- The large key on a toy's remote that makes the drone change its shape. Children press it hard and off centre.
- Datum: the switch's axis, on top of the circuit board; x right, y away from the player.
- Switch: round button 3.5 across, its top at z = 7, body top at z = 3.7; 1.6 N, travel 0.25.
- The remote's face lies from z = 8.5 to 10. Its opening has corners at (8.1, 7.9), (-3.7, 7.9), (-11.0, -2.3), (-8.6, -6.5), (5.1, -8.2) and (8.1, -5.3).
- The key must stand a little proud of the face, must not fall out or be pulled out through the opening, and must not turn.
- It is fitted by hand before the face goes on. 100,000 a year.

The opening already stops the key from turning, so the key follows its six sides with 0.2 mm of play. It is a hollow ABS cap with walls of 1.15 mm, which gives a hard surface and keeps the sides free of sink marks. The stem meets the top as a ring 1.6 mm thick, more than the top itself, so a faint ring of sink can show there; a fine texture in the mould makes it hard to see.

The top stands 1.5 mm above the face, with a bevelled edge. Round the skirt runs a flange, 0.6 mm wide and 1 high. It lies 0.5 mm under the face and is wider than the gap, so the key can't be pulled out.

A stem of 5.6 mm grips the switch's button over 2.6 mm. Its bore has eight flats, 0.08 mm tight, which crush a little onto the round button; a plain round bore would need a closer tolerance. A shoulder rests on the button's top, so the press goes straight into the switch. The stem ends 0.7 mm above the switch's body, more than the travel.

CAD program (CadQuery, mm):

```python
"""Shape key. The switch's axis stands at x = -10, y = -16, and the top of the circuit board lies at z = 3."""

import math
import cadquery as cq

DRAFT = 0.7
CORNER_R = 0.6  # the key's inside corners
RUN_OUT = 0.02  # a rounding dips this far into the floor that it ends on
BIG_KEY = [(2.1, -8.3), (13.6, -8.3), (20.8, -18.3), (18.5, -22.3), (5, -24), (2.1, -21.2)]
BIG_KEY_AT = (10, -16)
KEY_SKIRT = 10
KEY_TOP = 14.5
CARD_TOP = 3
TACT_H, TACT_BUTTON, TACT_GRIP, STEM_D, KEY_WALL, KEY_FLANGE = 7, 3.5, 2.6, 5.6, 1.15, 0.6


def inset(points, by):
    """A convex, counterclockwise polygon with its sides moved inward."""
    points = [cq.Vector(*p) for p in points]
    normals = [cq.Vector(0, 0, 1).cross(b - a).normalized() for a, b in zip(points, points[1:] + points[:1])]
    moved = []
    for k, p in enumerate(points):
        m, n = normals[k - 1], normals[k]
        moved.append(p + (m + n) * (by / (1 + m.dot(n))))
    return [(p.x, p.y) for p in moved]


def frustum(points, start, start_by, end, end_by):
    """A faceted body between two levels, with the polygon inset by its own amount at each."""
    taper = math.degrees(math.atan2(end_by - start_by, end - start))
    return (
        cq.Workplane("XY", origin=(0, 0, start))
        .polyline(inset(points, start_by)).close()
        .extrude(end - start, taper=taper)
    )


side = -1
points = [(side * x, y) for x, y in BIG_KEY]
at = (side * BIG_KEY_AT[0], BIG_KEY_AT[1])
seat = CARD_TOP + TACT_H
shoulder = KEY_TOP - 0.6
floor = KEY_TOP - KEY_WALL

# the faceted cap and its flange
key = frustum(points, KEY_SKIRT, 0, shoulder, 0.06).union(frustum(points, shoulder, 0.06, KEY_TOP, 0.7))
flange = cq.Workplane("XY", origin=(0, 0, KEY_SKIRT)).polyline(inset(points, -KEY_FLANGE)).close().extrude(1)
key = key.union(flange)

# the room inside, open below, with its corners rounded
slope = 0.06 / (shoulder - KEY_SKIRT)
wall = KEY_WALL * math.hypot(1, slope)  # the wall's thickness, measured level
room = (
    frustum(points, KEY_SKIRT - 1, wall - slope, floor, wall + slope * (floor - KEY_SKIRT))
    .edges("not <Z")
    .fillet(CORNER_R)
)
key = key.cut(room)

# the boss on the floor, with its root rounded
tip = seat - TACT_GRIP
root = floor + RUN_OUT
r = STEM_D / 2 + (floor - tip) * math.tan(math.radians(DRAFT))
profile = (
    cq.Sketch()
    .polygon([
        (0, tip),
        (STEM_D / 2, tip),
        (r, root),
        (r + CORNER_R + 0.05, root),
        (r, root + 0.3),
        (0, root + 0.3),
        (0, tip),
    ])
    .vertices(cq.selectors.NearestToPointSelector((r, root, 0)))
    .fillet(CORNER_R)
)
boss = cq.Workplane("XZ", origin=(*at, 0)).placeSketch(profile).revolve(360, (0, 0, 0), (0, 1, 0))
key = key.union(boss)

# eight flats, which crush onto the switch's round button
crush_bore = (
    cq.Workplane("XY", origin=(*at, seat))
    .polygon(8, (TACT_BUTTON - 0.08) / math.cos(math.pi / 8))
    .extrude(-(TACT_GRIP + 1))
)

# the hollow behind the button's shoulder
hollow_r = (TACT_BUTTON - 0.9) / 2
hollow_h = floor - (seat - 1)
hollow = cq.Workplane(
    obj=cq.Solid.makeCone(
        hollow_r + hollow_h * math.tan(math.radians(1)),
        hollow_r,
        hollow_h,
        cq.Vector(*at, seat - 1),
        cq.Vector(0, 0, 1),
    )
)

result = key.cut(crush_bore).cut(hollow)
```
